Two of these stand in the nose of an electric aircraft, 47 mm apart, and tie its motor wall to the battery tray. Measure back from the motor wall's rear face and up from the tray's top.

- Motor wall: 6 mm thick, with a slot 3.3 x 16.3 mm, centred 27 mm up. Flanges of nuts, 9.5 mm across and 0.8 mm proud, overlap the part's plane at 5 and 49 mm up.
- Tray: 3 mm thick, slot 16.3 x 3.3 mm, centred 24.5 mm back.
- A battery stop, 41 mm back, needs support against its share of 54 N.
- A 3 mm ledge, which carries the nose's lid, rests on top. Its underside falls forward at 21 degrees, through a point 13.5 mm back and 58.8 mm up, where it has a slot 8.3 mm long.
- Between the two, a motor controller reaches from the stop to 28 mm back and 43 mm up. Fingers must grip its sides.
- The motor's torque is 0.8 N m.
- Yearly need: 2,400.

One flat plate can do all three jobs: tie, strut and post. The forces are low: 27 N from the battery, and 0.8 N m / 47 mm = 17 N from the motor's torque. So 3 mm birch plywood, laser-cut with its tabs, is enough.

From the battery stop forward the plate is only 19 mm high, so that more than half of the controller's side stays open to the fingers. The post begins 22 mm behind the motor wall, ahead of the controller, and rises to the ledge. Its top is cut at the ledge's 21 degrees, with an 8 mm tab.

The front edge stays 2 mm off the motor wall, clear of the nuts' flanges. Only a 30 mm high foot between them touches the wall, and a 16 mm tab goes on through its full 6 mm. Another 16 mm tab locks the plate into the tray.

The model, in CadQuery:

```python
"""Brace. Ties the firewall to the tray, backs the battery stop, and rises as a post for the deck's ledge.
Drawn from the aircraft's zero, y forward and z up: the firewall's (motor wall's) rear face lies at y = 134, the tray's top at z = -75."""

from math import cos, radians, tan
import cadquery as cq


def cosd(angle):
    return cos(radians(angle))


def tand(angle):
    return tan(radians(angle))


PLY = 3
SHOULDER = 69
DECK_Z, DECK_SLOPE = 10, 21  # underside of the nose deck at the shoulder
FIREWALL_Y = 134
FIREWALL_BOTTOM = -78
FIREWALL = 2 * PLY
FIREWALL_FACE = FIREWALL_Y + FIREWALL
REAR_BEAM_Y = 36.5
TRAY_Z = FIREWALL_BOTTOM
TRAY_TOP = TRAY_Z + PLY
BRACE_TAB = 16
BRACE_TOP = -56
BRACE_POST = 20
LEDGE_Y = 57.5
LEDGE_TAB = 8
THRUST_Z = -48
BATTERY = (146, 50, 68)
BATTERY_PLAY = 1
BATTERY_Y = REAR_BEAM_Y + PLY / 2 + BATTERY_PLAY + BATTERY[1] / 2
BATTERY_STOP_Y = BATTERY_Y + BATTERY[1] / 2 + BATTERY_PLAY
BRACE_TAB_Y = (BATTERY_STOP_Y + PLY + FIREWALL_Y) / 2 - 4


def deck_height(y):
    return DECK_Z - (y - SHOULDER) * tand(DECK_SLOPE)


rear, front = BATTERY_STOP_Y + PLY, FIREWALL_Y - 2  # room for the blind nuts' flanges
post = [(y, deck_height(y) - 2 * PLY / cosd(DECK_SLOPE)) for y in (front, front - BRACE_POST)]
ledge_tab = (
    cq.Workplane("YZ", origin=(0, SHOULDER, DECK_Z))
    .transformed(rotate=(0, 0, -DECK_SLOPE))
    .center(LEDGE_Y, -2 * PLY)
    .rect(LEDGE_TAB, 2 * PLY)
    .extrude(PLY / 2, both=True)
)
brace = (
    cq.Workplane("YZ")
    .polyline([(rear, TRAY_TOP), (front, TRAY_TOP), *post, (front - BRACE_POST, BRACE_TOP), (rear, BRACE_TOP)])
    .close()
    .extrude(PLY / 2, both=True)
    .moveTo(front, THRUST_Z)
    .rect(FIREWALL_Y - front, 2 * BRACE_TAB - 2, centered=(False, True))
    .extrude(PLY / 2, both=True)
    .moveTo(front, THRUST_Z)
    .rect(FIREWALL_FACE - front, BRACE_TAB, centered=(False, True))
    .extrude(PLY / 2, both=True)
    .moveTo(BRACE_TAB_Y, TRAY_Z + PLY / 2)
    .rect(BRACE_TAB, PLY)
    .extrude(PLY / 2, both=True)
    .union(ledge_tab)
)

result = brace
```
